- The right leg of a tilting camera mast. It passes the mast servo's torque to the camera housing above.
- Datum: tilt axis, at the mast's mid-plane.
- Servo horn: face 25.5 to the right, 20 across, four M3 threads on a 14 mm circle at 45°, central screw head 5.7 across.
- Camera housing: flat underside 71 above the axis, with M3 threads 4 to the right, 6 ahead and 6 behind.
- A second leg occupies everything further left than 6 left of the mid-plane.
- The turntable's surface lies 14.5 below the axis.
- Swings from 25° back to 90° forward. Servo stall 2.4 N m; head about 0.6 kg, 100 above the axis.
- Damp and knocks. 100 a year.

The two faces it joins stand at right angles, so one bend in sheet makes the part. I use 5052-H32, which bends without cracking at an inside radius equal to its 2 mm thickness. It is laser cut and powder coated.

The upright is 24 mm wide. Its weakest section runs through the upper pair of horn holes, where stall torque gives 2,400 / 163 = 15 MPa. The shelf is loaded harder, since the same torque twists it between the bend and the housing: 2,400 / (0.316 × 24 × 2²) = 79 MPa in shear. 5052-H32 yields in shear at about 110 MPa, so the shelf holds, with a factor of 1.4. The shelf needs the width for strength: at 17 mm it would yield. In the upright the width serves stiffness, so that the picture stays steady.

The foot is rounded to 12 mm about the axis and clears the turntable by 2.5 mm at every angle. A 6.5 mm hole passes the horn's central screw, with four 3.4 mm holes round it.

The top shelf runs to 5 mm left of the mid-plane, 1 mm short of the second leg, and has two 3.4 mm holes for the housing.

The part in CadQuery (millimetres):

```python
"""Driven leg."""

import cadquery as cq

M3_CLEAR = 3.4
HORN_PCD = 14
HORN_SCREWS = 4
PIN_BORE = 7
MAST_HALF = 27.5
MAST_R = 12
MAST_TOP = 71
MAST_T = 2
HEAD_SCREWS, MAST_JOINT_X = [(4, y) for y in (-6, 6)], -5.5

inner_x, inner_z = MAST_HALF - MAST_T, MAST_TOP - MAST_T
end_x = MAST_JOINT_X + 0.5

# The bent sheet, with inside radius MAST_T in the bend
leg = (
    cq.Workplane("XZ")
    .polyline([
        (MAST_HALF, 0),
        (MAST_HALF, MAST_TOP),
        (end_x, MAST_TOP),
        (end_x, inner_z),
        (inner_x, inner_z),
        (inner_x, 0),
    ])
    .close()
    .extrude(MAST_R, both=True)
    .edges(cq.selectors.NearestToPointSelector((MAST_HALF, 0, MAST_TOP)))
    .fillet(2 * MAST_T)
    .edges(cq.selectors.NearestToPointSelector((inner_x, 0, inner_z)))
    .fillet(MAST_T)
)

# The round foot
foot = (
    cq.Workplane("YZ", origin=(inner_x, 0, 0))
    .moveTo(-MAST_R, 0)
    .threePointArc((0, -MAST_R), (MAST_R, 0))
    .close()
    .extrude(MAST_T)
)
leg = leg.union(foot)

# Head screws, pin bore and horn screws
head_holes = (
    cq.Workplane("XY", origin=(0, 0, inner_z))
    .pushPoints(HEAD_SCREWS)
    .circle(M3_CLEAR / 2)
    .extrude(MAST_T)
)
pin_hole = cq.Workplane("YZ").circle((PIN_BORE - 0.5) / 2).extrude(MAST_HALF)
horn_holes = (
    cq.Workplane("YZ")
    .polarArray(HORN_PCD / 2, 180 / HORN_SCREWS, 360, HORN_SCREWS)
    .circle(M3_CLEAR / 2)
    .extrude(MAST_HALF)
)

result = leg.cut(head_holes).cut(pin_hole).cut(horn_holes)
```
